- Carries four circuit boards above the motors in a sealed crawler hull, takes their heat, and lifts out with them for repair.
- Datum: front wall of the bay (y rearward), middle line (x), top of the standoffs.
- Bay: 47 × 219 mm, corner radius 9. Four brass M3 standoffs, 30 mm high, at x ±16, y 7.5 and 213.
- Boards, 44 mm wide, M2.5 screws at x ±18.5: control, 64 mm long, screws at y 16 and 72; two drivers, 28 mm long, at y 103 and 133; power, 60 mm long, at y 153 and 205.
- Boards lie 7 mm above the datum. Soft heat pads, 30 × 12 × 3.5 mm, go under them at y 103, 133 and 180.
- Motor leads rise at x ±11.5, y 84, with plugs 17.4 × 5.8 mm. Other leads rise at the middle of both ends.
- About 8 W of heat, in dry gas.
- 200 a year.

Heat and lifting out together call for one stiff metal plate. It is milled from 6061-T6, 4 mm thick, and follows the bay with 1 mm clearance all round.

Twelve posts, 6 mm across and 3 mm high, stand on it and are threaded through for the board screws. The gap they leave squeezes the 3.5 mm pads by 0.5 mm, which gives good contact without bending the boards.

From the plate the heat goes mostly down the brass standoffs, about 0.1 W/K each, so 8 W warms it by some 20 K. The standoff holes lie beyond the boards, so the plate comes out with every board still screwed down.

A slot of 32 × 9 mm between the control board and the first driver passes the motor leads and their plugs. Notches 23 mm wide at both ends let the other leads rise past the plate, so it can be lifted without threading them through.

The part in build123d (millimetres):

```python
"""Board carrier. z = 0 is the top of the standoffs; y = 0 is the front axle, 15 mm behind the bay's front wall, so each y here is 15 less than in the brief."""

from functools import cache
from build123d import *

MODULE = 1
TEETH = 45
GEAR_PITCH = MODULE * TEETH
AXLE_YS = [2 * GEAR_PITCH * k for k in range(3)]
MID_Y, DRIVE_Y = AXLE_YS[1:]
SIDES = (1, -1)
CLEAR = {2: 2.4, 2.5: 2.9, 3: 3.4, 4: 4.5, 5: 5.5}
BAY_W = 47
BAY_FRONT = -15
BAY_REAR = 204
BAY_R = 9
GEARHEAD_L = 35
MOTOR_L = 47
ENCODER_L = 10
MOTOR_Y = DRIVE_Y - 24
BOARD_HOLE_X = 18.5
CONTROL_Y = 29
CONTROL_L = 64
POWER_Y = 164
POWER_L = 60
DRIVER_YS = (88, 118)
CONTROL_HOLES, POWER_HOLES = [[(a * BOARD_HOLE_X, b * (length / 2 - 4)) for a in SIDES for b in SIDES] for length in (CONTROL_L, POWER_L)]
DRIVER_HOLES = [(s * BOARD_HOLE_X, 0) for s in SIDES]
BOARD_POSTS = [(x, at + y) for at, holes in ((CONTROL_Y, CONTROL_HOLES), *[(d, DRIVER_HOLES) for d in DRIVER_YS], (POWER_Y, POWER_HOLES)) for x, y in holes]
STANDOFFS = [(s * 16, y) for y in (-7.5, 198) for s in SIDES]
CARRIER_GAP, CARRIER_T, POST_D, POST_H = 1, 4, 6, 3
NOTCH_W, NOTCH_L, NOTCH_R = 23, 16, 3.5  # the front and rear leads rise through these
NOTCH_YS = (CONTROL_Y - CONTROL_L / 2 - 1 - NOTCH_L / 2, POWER_Y + POWER_L / 2 + NOTCH_L / 2)
MOTOR_PLUG_Y = MOTOR_Y - GEARHEAD_L - MOTOR_L - ENCODER_L / 2
SLOT_L, SLOT_W = 32, 9  # the motor leads rise through it
DOWN = (Align.CENTER, Align.CENTER, Align.MAX)


def drilled(d, depth):
    Cylinder(d / 2, depth, align=DOWN, mode=Mode.SUBTRACT)


@cache
def bay(grow=0):
    with BuildSketch() as sketch:
        with Locations((0, (BAY_FRONT + BAY_REAR) / 2)):
            RectangleRounded(BAY_W + 2 * grow, BAY_REAR - BAY_FRONT + 2 * grow, BAY_R + grow)
    return sketch.sketch


@cache
def carrier_notches():
    with BuildSketch() as sketch:
        with Locations([(0, y) for y in NOTCH_YS]):
            RectangleRounded(NOTCH_W, NOTCH_L, NOTCH_R)
    return sketch.sketch


@cache
def carrier_outline():
    with BuildSketch() as sketch:
        add(bay(-CARRIER_GAP))
        add(carrier_notches(), mode=Mode.SUBTRACT)
    return sketch.sketch


@cache
def carrier_slot():
    with BuildSketch() as sketch:
        with Locations((0, MOTOR_PLUG_Y)):
            SlotOverall(SLOT_L, SLOT_W)
    return sketch.sketch


with BuildPart() as carrier:
    extrude(carrier_outline(), CARRIER_T)
    extrude(carrier_slot(), CARRIER_T, mode=Mode.SUBTRACT)
    with Locations([(x, y, CARRIER_T + POST_H) for x, y in BOARD_POSTS]):
        Cylinder(POST_D / 2, POST_H, align=DOWN)
        drilled(2.5, CARRIER_T + POST_H)
    with Locations([(x, y, CARRIER_T) for x, y in STANDOFFS]):
        drilled(CLEAR[3], CARRIER_T)

result = carrier.part
```
